This base carries a 10 kg bench instrument and closes its ABS housing from below, top face 9 mm above the bench, in a room 441 x 375 mm centred on (0, 191); points are (x, y) in mm from the housing's front middle, a slash giving both values. M4 fixings are feet (±185, 60/348), housing (0, 41/135), (±205, 16), (±207, 172/347), carrier drive (-130/161, 168/191), lift (-24/70, 285.5/295.5), (-3/49, 233.5), pump (-173/-57, 260/328), its carton screws (-160/-70, 294), valve (-153, 233/245), partition (-53, 237.5/347), rear panel (-165/-55/70/165, 364.5) and earth (71, 340); M3 are supply (192, 237/311) and boards (84/168, 280/344), (-34/58, 307/353); 3 mm dowels stand at (-130/161, 179.5), (-31/77, 290.5). Housing screws with 8 mm heads and their screwdriver pass through at (±207, 144/364), screw heads of 8 mm stand out 3.1 mm under the carrier drive at (-107/113, 168/198) and need room in the sheet, pump and right-hand board need air, leaks must drain along the partition (x -42, y 251 to 336), and 1,500 are needed yearly at 15 to 35 °C.

Everything stands on one level, so a flat sheet does the job without a single bend. I take 2 mm galvanised steel, laser cut to 439 x 373 mm. It weighs 2.5 kg, and 3 mm would add 1.3 kg.

The sheet is too thin to tap, so the feet and the fixings from above get 5.4 mm holes for pressed-in M4 nuts, and boards get 4.2 mm holes for pressed standoffs. Holes for the dowels are reamed to 2.98 mm in a jig for a press fit, because they set the two drives square to each other.

ABS grows more than steel. Over the 296 mm from (0, 135) to a rear corner, 20 K makes 0.4 mm. The two middle housing screws therefore have round holes, and the outer six have 6.5 x 4.5 mm slots that point at (0, 135).

Six air slots of 44 x 4 mm lie under the pump and six under the board. A 4 mm slot follows the partition, and three more drain the floor round the pump.

CAD program (CadQuery, mm):

```python
"""Chassis."""

from math import atan2, degrees
import cadquery as cq

DEPTH = 382
DECK_BOSSES = [(s * 205, 16) for s in (-1, 1)]
MIDDLE_BOSSES = [(0, 41), (0, 135)]  # prop the deck under a hand
LUG_BOSSES = [(s * 207, y) for s in (-1, 1) for y in (172, 347)]
TOWERS = [(s * 207, y) for s in (-1, 1) for y in (144, 364)]
CLEAR = {2.5: 2.9, 3: 3.4, 4: 4.5, 5: 5.5}
STANDOFF_D = 4.2
DOWEL = (3, 10)
DOWEL_SEAT = DOWEL[0] - 0.02
CLINCH = {3: (4.2, 6.3, 1.5), 4: (5.4, 7.9, 2)}  # hole, body, height
CARRIER_X = 78
CARRIER_RANGE = (-152, 2)
SHEET = 2
FLOOR = 9
CHASSIS = (439, 373)
TRAY_SLOT = (6.5, CLEAR[4])
FEET = [(s * 185, y) for s in (-1, 1) for y in (60, 348)]
X_AXIS_Y = 183
SLIDE_L = 52
BLOCK_T = 14
BLOCK_SCREWS = 30
BLOCK_FACES = (CARRIER_X + CARRIER_RANGE[0] - SLIDE_L / 2, CARRIER_X + CARRIER_RANGE[1] + SLIDE_L / 2)
X_BRACKET_SCREWS, X_BRACKET_DOWELS = ([(x, y) for x in (-130, 161) for y in ys] for ys in ((168, 191), (179.5,)))
LIFT_AT = (23, 249)
LIFT_BRACKET_W = 76
LIFT_BRACKET_SCREWS = [(LIFT_AT[0] + s * (LIFT_BRACKET_W / 2 + 9), y) for s in (-1, 1) for y in (285.5, 295.5)]
LIFT_BRACKET_DOWELS = [(LIFT_AT[0] + s * (LIFT_BRACKET_W / 2 + 16), 290.5) for s in (-1, 1)]
POSTS = [(s * 26, -15.5) for s in (-1, 1)]
PUMP_AT = (-115, 294)
PUMP_HEADS = 90
PUMP_MOUNTS = (116, 68)
REAR_PORTS = {"vacuum": -160, "wash": -127, "waste": -103, "air": -70}
VALVE_AT = (REAR_PORTS["wash"], 239)
VALVE_BRACKET_SCREWS = [(-153, VALVE_AT[1] + s * 6) for s in (-1, 1)]
PARTITION_X = -42
PARTITION_T = 1
PARTITION_SKIRT = (251, 336)
PARTITION_TABS = [(226, 249), (338, 356)]
PARTITION_SCREWS = [(PARTITION_X - 11, sum(tab) / 2) for tab in PARTITION_TABS]
DRAINS, DRAIN_SIZE = [(-105, 239), (-150, 350), (-100, 350)], (40, 4)  # under the valve and the rear unions
REAR_SCREWS = [(x, 364.5) for x in (-165, -55, 70, 165)]
CHASSIS_EARTH = (71, 340)
SUPPLY_AT = (192, 274)
SUPPLY_SCREWS = 74
DRIVER_AT = (126, 312)
DRIVER_HOLES = (84, 64)
MAIN_AT = (12, 330)
MAIN_HOLES = (92, 46)


def grid(centre, size):
    return [(centre[0] + i * size[0] / 2, centre[1] + j * size[1] / 2) for i in (-1, 1) for j in (-1, 1)]


def pair(middle, gap):
    return middle - gap / 2, middle + gap / 2


BLOCK_XS = (BLOCK_FACES[0] - BLOCK_T / 2, BLOCK_FACES[1] + BLOCK_T / 2)
BLOCK_SCREW_SPOTS = [(x, y) for x in BLOCK_XS for y in pair(X_AXIS_Y, BLOCK_SCREWS)]
SUPPLY_SPOTS = [(SUPPLY_AT[0], y) for y in pair(SUPPLY_AT[1], SUPPLY_SCREWS)]
STANDOFF_SPOTS = grid(DRIVER_AT, DRIVER_HOLES) + grid(MAIN_AT, MAIN_HOLES)
POST_SPOTS = [(LIFT_AT[0] + x, LIFT_AT[1] + y) for x, y in POSTS]
TRANSIT_SPOTS = [(x, PUMP_AT[1]) for x in pair(PUMP_AT[0], PUMP_HEADS)]  # two screws hold the pump down in its carton only
BRACKET_SCREWS = X_BRACKET_SCREWS + LIFT_BRACKET_SCREWS + VALVE_BRACKET_SCREWS + PARTITION_SCREWS
BRACKET_DOWELS = X_BRACKET_DOWELS + LIFT_BRACKET_DOWELS  # they set the two drives square to each other
CHASSIS_NUTS = BRACKET_SCREWS + grid(PUMP_AT, PUMP_MOUNTS)

chassis = (
    cq.Workplane("XY", origin=(0, DEPTH / 2, FLOOR - SHEET))
    .box(*CHASSIS, SHEET, centered=(True, True, False))
    .edges("|Z")
    .fillet(4)
    .faces(">Z")
    .workplane(origin=(0, 0, FLOOR))
)
for spots, d in (
    (FEET + CHASSIS_NUTS, CLINCH[4][0]),
    (MIDDLE_BOSSES + REAR_SCREWS + POST_SPOTS + TRANSIT_SPOTS, CLEAR[4]),
    (TOWERS, 11),
    (BLOCK_SCREW_SPOTS, 9),
    (SUPPLY_SPOTS, CLEAR[3]),
    (STANDOFF_SPOTS, STANDOFF_D),
    ([CHASSIS_EARTH], 4),
    (BRACKET_DOWELS, DOWEL_SEAT),
):
    chassis = chassis.pushPoints(spots).circle(d / 2).cutThruAll()

for x, y in DECK_BOSSES + LUG_BOSSES:  # the tray is fixed in its middle, and shrinks and grows along these slots
    angle = degrees(atan2(y - MIDDLE_BOSSES[1][1], x))
    chassis = chassis.pushPoints([(x, y)]).slot2D(*TRAY_SLOT, angle).cutThruAll()

# a leak drips out along the partition
partition_drain = (
    cq.Workplane("XY", origin=(PARTITION_X + PARTITION_T / 2, sum(PARTITION_SKIRT) / 2, FLOOR - SHEET))
    .box(DRAIN_SIZE[1], PARTITION_SKIRT[1] - PARTITION_SKIRT[0] + 2, SHEET, centered=(True, True, False))
    .edges("|Z")
    .fillet(1)
)
chassis = chassis.cut(partition_drain)
chassis = chassis.pushPoints(DRAINS).slot2D(*DRAIN_SIZE).cutThruAll()

# air inlets
inlets = [(x + 10 * (i - 2.5), y) for x, y in (PUMP_AT, DRIVER_AT) for i in range(6)]
chassis = chassis.pushPoints(inlets).slot2D(44, 4, 90).cutThruAll()

result = chassis
```
